- Eight of these hold the inner safety front of a wall panelboard above its base rails: 16,000 a year.
- Datum: the panel's centre line, x = 0, and the rail's top face, z = 0.
- Rail: from x = 116 to 176, flat between 120 and 172 and rounded at its edges, with a pilot hole for a 4.8 mm tapping screw at x = 164.
- Front: its side channel rests on the post at z = 132 and is held by a 4.8 mm tapping screw at x = 135. The channel starts at x = 124.
- Both screws are driven from the front, the rail's first.
- A live neutral bar begins at x = 189; stay inside x = 180. Beside one of the posts the bar's lug, also live, reaches in to x = 179 from z = 59 to 113; at that height stay inside x = 170, which keeps the same 9 mm.
- Load: a hand may lean on the front with 100 N right over one post. The post also earths the front.
- Dry indoor air.

The two screws are 29 mm apart sideways, and a driver must reach the lower one past the upper flange. A Z section does this: the foot turns outward under x = 164 and the top flange turns inward over x = 135, ending at 151. Nothing then covers the rail screw.

I use galvanised sheet 2 mm thick and 24 mm wide. A push of 100 N at the front's screw acts 15 mm from the web's middle. The moment of 1,500 N·mm over a section modulus of 24 × 2² / 6 = 16 mm³ gives 94 MPa, which the steel bears. The front's screw cuts its own thread in a 3.8 mm pilot, and this earths the screw. The front is painted and the screw passes it with clearance, so its face must be left bare under the screw's head to complete the earth contact. Two of the front's five plates have no screw into a post and are earthed through the side channels, so all five must also be bare under the heads of the screws that cut into the channels.

With 16,000 a year of one plain strip, a progressive die pierces, bends and parts it in one pass.

The part in FreeCAD (millimetres):

```python
"""Post."""

import FreeCAD as App
import Part
from FreeCAD import Vector

PILOT_48, CLEAR_48 = 3.8, 5.3  # tapping screw 4.8
SHEET = 1.5  # 16 gauge as metric stock
RAIL_X = 146
RAIL_W = 60
RAIL_TOP = 30
RAIL_ROW = 18
RAIL_OUTER = RAIL_X + RAIL_ROW
POST_W = 24
POST_T = 2
POST_WEB_X = 150
FRONT_Z = 165
PLATE_SCREW_X = 135
CHANNEL_IN = 124


def bent(shape, corners, radius):
    """Round the edges along y that pass through these corners (x, z)."""
    places = [Vector(x, 0, z) for x, z in corners]
    edges = [e for e in shape.Edges if any(e.CenterOfMass.distanceToPoint(p) < 0.01 for p in places)]
    return shape.makeFillet(radius, edges)


low, high = POST_T / 2, FRONT_Z - 2 * SHEET - RAIL_TOP - POST_T / 2
half = POST_T / 2
foot_end = RAIL_X + RAIL_W / 2
web_in, web_out = POST_WEB_X - half, POST_WEB_X + half

section = [
    (foot_end, low - half),
    (web_in, low - half),
    (web_in, high - half),
    (CHANNEL_IN, high - half),
    (CHANNEL_IN, high + half),
    (web_out, high + half),
    (web_out, low + half),
    (foot_end, low + half),
]
points = [Vector(x, -POST_W / 2, z) for x, z in section]
post = Part.Face(Part.makePolygon(points + points[:1])).extrude(Vector(0, POST_W, 0))

# bent at one thickness inside
post = bent(post, [(web_in, low - half), (web_out, high + half)], 2 * POST_T)
post = bent(post, [(web_out, low + half), (web_in, high - half)], POST_T)

post = post.cut(Part.makeCylinder(CLEAR_48 / 2, POST_T, Vector(RAIL_OUTER, 0, 0)))
post = post.cut(Part.makeCylinder(PILOT_48 / 2, 2 * POST_T, Vector(PLATE_SCREW_X, 0, high - POST_T)))

result = post
Part.show(result)
```
